- Job: carries the motor's magnets in a robot arm joint and drives the reducer's wave generator. 150 a year.
- Datum: z along the joint axis, positive toward the rear cap.
- Wave generator: bore 24, z -56.5 to -49, pressed on.
- Two 6805 bearings (25 x 37 x 7): z -22 to -15, located; z 23 to 30.
- Seal lips: 25 mm at z -27 to -23; 22 mm at z -61.8 to -57.8.
- Magnet ring: bore 28.6, z -8 to 19, glued.
- Brake stack: bores just over 25, z 30 to 37.8. Above it a pressed collar, bore 24, 2 thick, and a 24 x 1.2 circlip.
- Encoder carrier: bore 24, from z 41.3, grips 3 mm. Pressed on with an estimated 1.3 kN, the shaft's front end standing on an anvil.
- A 17 mm cable tube stands still inside. Its front bearing (17 x 23 x 4) lies at z -65.8 to -61.8, and the shaft must end clear of it.
- Load: 2.7 N m peak, 2525 rpm, grease at the front.

The cable tube sets this shaft, not the torque. A 19 mm bore leaves 1 mm all round the still tube. At the wave generator's seat, 2.7 N m then gives only about 1.6 MPa.

I turn it from C45, which resists the seal lips better than aluminium and takes the press fits. Turning leaves a fine spiral that can pump grease past the lips, so the 25 and 22 mm seal lands are plunge-ground afterwards. The diameters step down from the middle to both ends, so each part can be fitted from one end. The 28.5 mm middle gives both bearings a shoulder, and a 31 mm collar, 3 mm wide, stops the magnets at z = -8.

Both pressed ends are 24.04 mm, which is 0.04 mm tight, and the 25 mm bearings pass over them. The step at z = 37.8 sets the brake collar's height, and a 22.9 mm groove takes its circlip.

The front end narrows to 22 mm for the inner seal, and stops at z = -61.3, 0.5 mm short of the cable tube's bearing. Its chamfered end face still has 69 mm², so the carrier's press force makes about 19 MPa there.

The part in FreeCAD (millimetres):

```python
"""Large rotor shaft."""

import FreeCAD as App
import Part
from FreeCAD import Vector

TIGHT = 0.04
BEARINGS = {6003: (17, 22.8, 35, 10), 6205: (25, 33.6, 52, 15), 6805: (25, 28.8, 37, 7), 6802: (15, 17.9, 24, 5),  # bore, inner ring, outside, width
            6703: (17, 19, 23, 4), 6700: (10, 11.8, 15, 4)}


class LARGE:
    hat = True
    spline = (-59, -49)
    wave = (-56.5, -49)
    pilot = (66, 1.2)
    bearing = 6805
    inner_seal = (22, 30, 4)
    front = -15
    stator = (-8, 22)
    ledge = 26
    cover_t = 6
    spigot = 3
    shaft = 28.5
    shaft_bore = 19
    brake = (60, 50, 3)
    clip = (22.9, 1.2)


BRAKE_LIFT = 2
BRAKE_SPRING = 0.8
BRAKE_COLLAR = 2
CARRIER_GRIP = 3


def lathe(corners):
    """A half section about z, from corners (radius, z) or (radius, z, chamfer)."""
    points = []
    for k, c in enumerate(corners):
        p = Vector(c[0], 0, c[1])
        if len(c) > 2:
            for j in (k - 1, k + 1):
                q = corners[j % len(corners)]
                way = (Vector(q[0], 0, q[1]) - p).normalize()
                points.append(p + way * c[2])
        else:
            points.append(p)
    return Part.Face(Part.makePolygon(points + points[:1]))


def cover_top(m):
    return m.ledge + m.cover_t


def collar_z(m):
    """The shaft's shoulder for the brake's collar."""
    return cover_top(m) + BRAKE_LIFT + m.brake[2] + BRAKE_SPRING


def ring_z(m):
    """Where the encoder's carrier begins, over the collar's circlip."""
    return collar_z(m) + BRAKE_COLLAR + m.clip[1] + 0.3


def inner_seal_z(m):
    """A hat reducer's lies in the flange, on the rotor shaft; a cup reducer's in the wave generator, on the cable tube."""
    return m.spline[0] + m.pilot[1] - m.inner_seal[2] if m.hat else m.wave[0]


def clip_groove(m):
    """Radius, foot and top."""
    low = collar_z(m) + BRAKE_COLLAR
    return m.clip[0] / 2, low, low + m.clip[1] + 0.1


m = LARGE

seat, start, end, rear = BEARINGS[m.bearing][0] / 2, inner_seal_z(m) + 0.5 + m.inner_seal[2] * (not m.hat), ring_z(m) + CARRIER_GRIP, m.ledge - m.spigot
small, middle, land = seat - 0.5 + TIGHT / 2, m.shaft / 2, m.inner_seal[0] / 2
tip = [(land, start, 0.4), (land, m.wave[0] - 1), (small, m.wave[0])] if m.hat else [(small, start, 0.4)]
groove, low, high = clip_groove(m)
section = lathe([(m.shaft_bore / 2, start), *tip, (small, m.wave[1]), (seat, m.wave[1]), (seat, m.front), (middle, m.front),
                 (middle, m.stator[0] - 3), (middle + 1.25, m.stator[0] - 3), (middle + 1.25, m.stator[0]), (middle, m.stator[0]), (middle, rear, 0.3), (seat, rear),
                 (seat, collar_z(m)), (small, collar_z(m)), (small, low), (groove, low), (groove, high), (small, high), (small, end, 0.2), (m.shaft_bore / 2, end)])

result = section.revolve(Vector(0, 0, 0), Vector(0, 0, 1), 360)
Part.show(result)
```
